- Driven side plate between a robot's last wrist drive and its hand; twenty a year.
- Datum: wrist axis at the arm's middle; x toward this plate, y back, z up with the hand hanging.
- Drive: case face at x = 28.5. Output 35 mm across, face at x = 30.5, with four M3 threads and two 4 mm dowels, 3 mm proud, on a 27 mm circle. The dowels lie above and below the axis, the threads 60 degrees from them.
- A fixed 4 mm pin in the case, 24 mm in front of the axis, reaches x = 32. The plate must stop against it 3 degrees beyond ±90.
- Hand's cross-piece: end face x = 31, y = ±24, z = -37 to -46, M4 threads at y = ±17, z = -41.5.
- Outer cover: two M3 screws at y = ±15.5, level with the axis.
- Peak torque 27 Nm.

Peak torque is 27,000 / 13.5 = 2,000 N at the screw circle. Four M3 screws at 3 kN and a friction coefficient of 0.15 hold 1,800 N, so a dowel has to take the rest. One dowel hole is a close 4.03 mm and clocks the hand. The other is 4.5 mm, so the two cannot fight.

The plate is milled from 6061-T6, 7 mm thick. A socket 1 mm deep centres it on the output. That leaves 6 mm under the screw heads and a 1 mm gap to the case.

The end stop is an arc milled into the inner face, 4.5 mm wide and 3 mm deep, on the pin's radius. The pin enters it by 2.5 mm and meets its ends at 93 degrees. The arc reaches out to 26.25 mm, so a disc of 28.5 mm radius keeps 2.25 mm of rim.

Below, a 1.5 mm rebate sits on the cross-piece and locates it, and two M4 screws clamp it.

The part in build123d (millimetres):

```python
"""Hand cheek."""

import math
from collections import namedtuple
from itertools import product as grid
from build123d import *

RANGE = {1: (-80, 200), 2: (-10, 190), 3: (-90, 90), 4: (0, 140), 5: (-90, 90), 6: (-45, 45), 7: (-90, 90)}  # from the arm hanging plumb
OVERRUN = 3  # degrees from the controller's limit to the stop pin; links and covers keep clear beyond it
CLEAR = {3: 3.4, 4: 4.5, 5: 5.5, 6: 6.6, 8: 9}
HEAD_ROOM = {3: 6.2, 4: 8, 5: 10, 6: 11}
LEAD = 0.5  # lead-in chamfer
PLAY = 0.04  # comes off a made pilot, and goes on the seat of a bought drive
DOWEL_PLAY = 0.03
RELIEF = 0.2  # under a spigot or flange
COVER_GRIP = 3  # cover under the head of its screw
Drive = namedtuple("Drive", "d length pilot output_r output_m dowel case_r case_m back_r stop_r grams rated peak speed ratio bearing")
ELBOW = Drive(57, 53, 35, 13.5, 3, 4, 25, 3, 19, 24, 360, 9, 27, 216, 40, "crossed-roller")
PROUD = 2  # output above the case
PILOT = 1  # output inside its link
GAP = PROUD - PILOT  # between links
OUTPUT_ANGLES = (60, 120, 240, 300)
DOWEL_ANGLES = (0, 180)
STOP_D = 4
STOP_DEPTH = 3
STOP_SLOT = 4.5
STOP_ANGLE = 90
BACK_WALL = 6
CHEEK_T, REBATE, BRIDGE_FROM, BRIDGE_T, BRIDGE_HALF, BRIDGE_SCREW = 7, 1.5, 37, 9, 24, 17
BRIDGE_TO = BRIDGE_FROM + BRIDGE_T
HAND_CHEEK_R = 28.5
SEAT_FIT = 0.02
CAP_SCREW_R = 15.5
X = Vector(1, 0, 0)
Z = Vector(0, 0, 1)
TOP = (Align.CENTER, Align.CENTER, Align.MAX)
FAR = 300


def flank(x):
    """Seen from the side: y across, z up; it extrudes along +x."""
    return Plane.YZ.offset(x)


def both(v):
    return (-v, v)


def seats(way, xs, ys, zs):
    """Places of screws: the origin under the head, z toward the head."""
    return [Plane(p, z_dir=way).location for p in grid(xs, ys, zs)]


def circle(place, r, angles, z=0):
    return [place * Rot(0, 0, a) * Pos(r, 0, z) for a in angles]


def block(xs, ys, zs, mode=Mode.ADD):
    with Locations((min(xs), min(ys), min(zs))):
        Box(abs(xs[1] - xs[0]), abs(ys[1] - ys[0]), abs(zs[1] - zs[0]), align=Align.MIN, mode=mode)


def rounds(places, d, start, end, mode=Mode.ADD):
    with Locations(*[p * Pos(0, 0, (start + end) / 2) for p in places]):
        Cylinder(d / 2, abs(end - start), mode=mode)


def holes(places, d, start, end):
    rounds(places, d, start, end, Mode.SUBTRACT)


def lead_in(places, d, z):
    """Chamfers the mouth, at z, of a bore that goes down from there."""
    with Locations(*[p * Pos(0, 0, z) for p in places]):
        Cone(d / 2 - LEAD, d / 2 + LEAD, 2 * LEAD, align=TOP, mode=Mode.SUBTRACT)


def clearance(places, m, grip, sunk=0):
    holes(places, CLEAR[m], 0, -grip)
    if sunk:
        holes(places, HEAD_ROOM[m], 0, sunk)


def output_screws(drive, face, floor):
    return circle(face, drive.output_r, OUTPUT_ANGLES, floor)


def half_span(drive):
    """Half the width of the ring round a drive."""
    return (drive.length - PROUD + BACK_WALL) / 2


def output_seat(drive, face, floor, axis=None, middle=0):
    """Pilot, dowel holes and screw holes of a link on a drive's output, and the arc in which that axis's stop pin runs. One dowel clocks it, the other goes free."""
    holes([face], drive.pilot + PLAY, -PILOT, 0)
    lead_in([face * Rot(180, 0, 0)], drive.pilot + PLAY, PILOT)
    for dowel, d in zip(circle(face, drive.output_r, DOWEL_ANGLES), (drive.dowel + DOWEL_PLAY, CLEAR[drive.dowel])):
        holes([dowel], d, 0, floor + 1.5)
    clearance(output_screws(drive, face, floor), drive.output_m, floor)
    if axis:
        half = (RANGE[axis][1] - RANGE[axis][0]) / 2 + OVERRUN - math.degrees((STOP_SLOT - STOP_D) / 2 / drive.stop_r)
        with BuildSketch(Plane(face * Pos(0, 0, -PILOT))) as slot:
            SlotArc(Edge.make_circle(drive.stop_r, start_angle=middle - half, end_angle=middle + half), STOP_SLOT)
        extrude(slot.sketch, STOP_DEPTH, dir=Plane(face).z_dir, mode=Mode.SUBTRACT)


def bearing_seat(outside, idler):
    """Through seat of an idler bearing, from a cheek's outer face. The cheek is slid over the bearing, which lines it up."""
    holes([outside], idler.outside + SEAT_FIT, 0, -CHEEK_T)
    lead_in([outside * Pos(0, 0, -CHEEK_T) * Rot(180, 0, 0)], idler.outside + SEAT_FIT, 0)


CHEEK_FLOOR = CHEEK_T - PILOT
CHEEK_GRIP = CHEEK_T - REBATE
ACROSS = Plane((0, 0, 0), Z, X).location  # a drive across the arm, its sockets up and down
CAP_SCREWS = circle(Location(), CAP_SCREW_R, (90, 270), COVER_GRIP)


def cheek_outside(half, side):
    return Plane((side * (half + GAP + CHEEK_T), 0, 0), Z, X * side).location


def cheek_screws(half, side, behind):
    return seats(X * side, [side * (half + GAP + CHEEK_T)], [behind + y for y in both(BRIDGE_SCREW)], [-BRIDGE_FROM - BRIDGE_T / 2])


drive = ELBOW
radius = HAND_CHEEK_R
behind = 0
axis = 7
middle = STOP_ANGLE
idler = None
cap_screws = CAP_SCREWS

half, side = half_span(drive), -1 if idler else 1
inner, outside = side * (half + GAP), cheek_outside(half, side)
foot = [(behind + y, z) for y, z in ((-BRIDGE_HALF, -BRIDGE_FROM), (-BRIDGE_HALF, -BRIDGE_TO), (BRIDGE_HALF, -BRIDGE_TO), (BRIDGE_HALF, -BRIDGE_FROM))]
touch = lambda y, z, turn: Vector(radius, 0).rotate(Axis.Z, math.degrees(math.atan2(z, y) + turn * math.acos(radius / math.hypot(y, z))))
with BuildPart() as p:
    with BuildSketch(flank(inner)):
        Circle(radius)
        Polygon(touch(*foot[0], -1), *foot, touch(*foot[-1], 1), align=None)
        if behind:
            fillet(vertices().sort_by_distance((*foot[0], 0))[0], 6.5)
    extrude(amount=side * CHEEK_T)
    block((inner, inner + side * REBATE), both(FAR), (-BRIDGE_FROM + (RELIEF if idler else 0), -FAR), Mode.SUBTRACT)
    if idler:
        bearing_seat(outside, idler)
    else:
        output_seat(drive, Pos(half + PROUD, 0, 0) * ACROSS, CHEEK_FLOOR, axis, middle)
    clearance(cheek_screws(half, side, behind), 4, CHEEK_GRIP)
    holes([outside * s for s in cap_screws], 3, 0, -COVER_GRIP - CHEEK_T)

result = p.part
```
